A walk-through air shower carries cables, locks and a lamp on top of its ceiling. This part covers them from above, once the wiring is done.

Datum: middle of the side cabinets' tops; x across, y from entry to exit, z up.
- The cabinets below measure 1300 x 1000 mm outside. The cover must not stand out past them.
- The ceiling structure to be covered is 1292.4 x 997.4 mm. Its headers and four beams end at z 69.2. Its sides must be hidden down to z 0.
- The beams have M4 threads at x ±275 and ±630, y 0 and ±320, true within 0.5 mm.
- M12 lifting threads at x ±624, y ±474, true within 1 mm, must be reachable from above. They carry the lifting load themselves.
- An M20 cable gland sits at x -525, y 393.
- Surfaces are wiped with 70% alcohol, at 10 to 35 °C.
- Keep it light: the whole booth may weigh 400 kg.
- 300 a year.

The cap hides the roof space and carries little but itself and the cable gland, so thin sheet will do. I use 0.8 mm stainless 304, which stands the alcohol. It weighs about 1.62 m² x 0.0008 m x 7,900 kg/m³ = 10 kg.

It is a shallow tray, 1300 x 1000 mm, turned upside down. The top rests on headers and beams at 69.2 mm, so flanges 70 mm deep end level with the cabinets. Inside, it clears the ceiling structure by 0.5 mm at front and back and by 3 mm at the sides, and drops straight on.

Laser cutting and folding need no tool of their own at 300 a year. The four corners are welded and ground flush, which leaves no open joint to wipe round.

Twelve 5 mm holes take the M4 screws and allow 0.5 mm of error each way. Four 14 mm holes do the same for M12 eye bolts, with 1 mm. One hole of 20.2 mm takes the gland.

CAD program (CadQuery, mm):

```python
"""Roof cap. Top on z = 0; it is fitted with its flanges down."""

import cadquery as cq

WIDTH = 1300
DEPTH = 1000
PASSAGE = 800
ROOF_H = 70
LONG_R = 3  # inside radius of the long bends in the outer skin, which are made in a wide die
SEAM = 0.2  # gap at a welded edge
LOOSE = {3: 5, 4: 5, 6: 8}  # clearance holes by thread size, wide enough to take up the scatter of welded and folded work
PANEL_PLAY = 0.2  # of a button, key or gland in its hole
CAP_T = 0.8
EYE_HOLE = 14
BEAM_X = (275, 630)
CAP_SCREW_Y = (-320, 0, 320)
CABINET_W = (WIDTH - PASSAGE) / 2
CORNER_BOLT, MIDDLE_BOLT = 26, 60  # from a cabinet's walls to the bolts that hold it to base and roof
MODULE_BOLTS = [(CABINET_W / 2 + s * (CABINET_W / 2 - (CORNER_BOLT if e else MIDDLE_BOLT)), e * (DEPTH / 2 - CORNER_BOLT)) for s in (-1, 1) for e in (-1, 0, 1)]
PORT_X = CABINET_W / 2
PORT_Y = 400
GLAND_D = 20
PORT_OFF = 7


def holes(d, points, reach=5):
    """Cutters for holes, reach to each side of the points."""
    return cq.Workplane("XY").pushPoints(points).circle(d / 2).extrude(reach, both=True)


def folded(plane, span, depth, t, r):
    """Section of a sheet t thick with a flange folded up at each end. The corners' inside radius is r."""
    s, bend = span / 2, r + t
    return (
        cq.Workplane(plane)
        .moveTo(-s, depth)
        .lineTo(-s, bend)
        .tangentArcPoint((-s + bend, 0), relative=False)
        .lineTo(s - bend, 0)
        .tangentArcPoint((s, bend), relative=False)
        .lineTo(s, depth)
        .lineTo(s - t, depth)
        .lineTo(s - t, bend)
        .tangentArcPoint((s - bend, t), relative=False)
        .lineTo(-s + bend, t)
        .tangentArcPoint((-s + t, bend), relative=False)
        .lineTo(-s + t, depth)
        .close()
    )


def pan(length, width, depth, t, r):
    """A sheet on z = 0 with four flanges folded up and welded at the corners."""
    tray = cq.Workplane("XY")
    for plane, span, run in (("XZ", length, width), ("YZ", width, length)):
        sheet = folded(plane, span, depth, t, r).extrude(run / 2 - t - r, both=True)
        flanges = (
            cq.Workplane(plane)
            .pushPoints([(s * (span - t) / 2, (depth + t + r) / 2) for s in (-1, 1)])
            .rect(t, depth - t - r)
            .extrude(run / 2 - t - SEAM, both=True)  # the flanges meet at their inner edges
        )
        tray = tray.union(sheet).union(flanges)
    return tray


def on_both_cabinets(points):
    """Plan points of a cabinet, as they lie in the product."""
    return [(s * (PASSAGE / 2 + x), s * y) for s in (1, -1) for x, y in points]


EYES = on_both_cabinets([(x, y) for x, y in MODULE_BOLTS if x > PORT_X and y])
CAP_SCREWS = [(s * x, y) for s in (1, -1) for x in BEAM_X for y in CAP_SCREW_Y]
GLAND_AT = (-PASSAGE / 2 - PORT_X, PORT_Y - PORT_OFF)

result = (
    pan(WIDTH, DEPTH, ROOF_H, CAP_T, LONG_R)
    .cut(holes(LOOSE[4], CAP_SCREWS))
    .cut(holes(EYE_HOLE, EYES))
    .cut(holes(GLAND_D + PANEL_PLAY, [(GLAND_AT[0], -GLAND_AT[1])]))  # M20 cable gland, EN 62444
)
```
